- A hollow shaft that carries the contacts' position out of an SF6 tank to a pointer. It turns 56° round a 25 mm stainless shaft, which turns at other times.
- Datum: the inner face of the yoke that drives it; distances run outward.
- Yoke: 4 mm thick, with two opposite notches 10.2 mm wide, 45.5 mm across their ends. The quill must plug in and out from outside.
- A fixed nose, 32 mm across, stands inside the quill as far as 29 mm.
- Bearing: a stainless housing of 38 mm bore, from 20 to 47 mm, with two O-rings of its own.
- Pointer hub: 4 mm thick, at 49 mm, under an 8 mm round nut M35 x 1.5. The arm's hub begins at 62 mm.
- The gap to the inner shaft must be sealed too, against 0.07 MPa.
- Quill and housing come out together through a 50 mm opening.
- 500 a year, outdoors at one end.

Between the 25 mm shaft and the 38 mm housing there are 6.5 mm for a bearing, a wall and a seal. The quill is its own bearing: tin bronze runs on the stainless housing, where stainless steel would tend to gall.

Two grooves in the bore hold O-rings of 3.5 mm cord, squeezed by about 16% on the shaft. They lie between the fixed nose and the pointer and leave 3.6 mm of wall. Elsewhere the 25.6 mm bore stays clear of the shaft, so only the rings rub on it. The inner end widens to 33 mm over the nose.

A 44 mm collar cannot pass the housing, so the gas cannot blow the quill out when the arm is off: 0.07 x 643 mm² = 45 N. It does pass the 50 mm opening. Two 10 mm tangs plug into the yoke.

Outside, M35 x 1.5 with two flats, 31 mm apart, clamps and keys the pointer. Journal, bore and grooves are turned in one chucking, so they run true.

The part in CadQuery (millimetres):

```python
"""Quill."""

import cadquery as cq

TANK_L = 890
END_T = 4
END_DEPTH = 16
ARM_FACE = TANK_L - END_DEPTH + END_T
FRAME_Y = (263, 518, 730)
FRAME_T = 8
PLATE_T = 8
PILLAR_L = 85
REAR_Y = FRAME_Y[2] + FRAME_T + PLATE_T
FRONT_Y = REAR_Y + PILLAR_L
INPUT_D = 25
BOSS_L = 46
SEAL_IN = 12
SEAL_PROUD = 2
QUILL_GROOVES = (36, 43.5)
SEAL_GROOVE_W = 4.6
SEAL_GROOVE_T = 2.9
QUILL_D, QUILL_BORE, QUILL_BELL, QUILL_COLLAR, QUILL_END, QUILL_AF, QUILL_TANG, COLLAR_GAP = 38, 25.6, 33, 44, 35, 31, 10, 3
ROCKER_T = 4
END_PLAY = 0.2
YOKE_Y = 848
HUB_Y = 910
POINTER_ROOT = 897


def quill_blank():
    bore, bell, r, end, collar = QUILL_BORE / 2, QUILL_BELL / 2, QUILL_D / 2 - 0.04, QUILL_END / 2, QUILL_COLLAR / 2
    neck, floor, pointer, length = (y - YOKE_Y for y in (ARM_FACE + SEAL_PROUD - SEAL_IN - COLLAR_GAP, FRONT_Y + BOSS_L + 1.5, POINTER_ROOT, HUB_Y - END_PLAY))
    blank = (
        cq.Workplane("XZ")
        .polyline([
            (bell, 0.5), (bell + 0.5, 0),
            (collar - 1, 0), (collar, 1),
            (collar, neck - 0.5), (collar - 0.5, neck),
            (r, neck), (r, pointer - 2), (r - 0.7, pointer), (end, pointer),
            (end, length - 0.5), (end - 0.5, length),
            (bore + 0.5, length), (bore, length - 0.5),
            (bore, floor + 0.8), (bore + 0.8, floor),
            (bell, floor),
        ])
        .close()
        .revolve(360, (0, 0, 0), (0, 1, 0))
    )
    for z in QUILL_GROOVES:
        groove = (
            cq.Workplane("XY", origin=(0, 0, z - SEAL_GROOVE_W / 2))
            .circle(INPUT_D / 2 + SEAL_GROOVE_T)
            .extrude(SEAL_GROOVE_W)
        )
        blank = blank.cut(groove)
    return blank


flats = (
    cq.Workplane("XY", origin=(0, 0, POINTER_ROOT - YOKE_Y))
    .pushPoints([(-QUILL_AF, 0), (QUILL_AF, 0)])
    .rect(QUILL_AF, QUILL_END)
    .extrude(HUB_Y - POINTER_ROOT)
)

tang_y = (QUILL_TANG + QUILL_COLLAR) / 2
tang_sides = (
    cq.Workplane("XY")
    .pushPoints([(0, -tang_y), (0, tang_y)])
    .rect(QUILL_COLLAR, QUILL_COLLAR)
    .extrude(ROCKER_T + END_PLAY)
)

result = quill_blank().cut(flats).cut(tang_sides)  # leaves two tangs
```
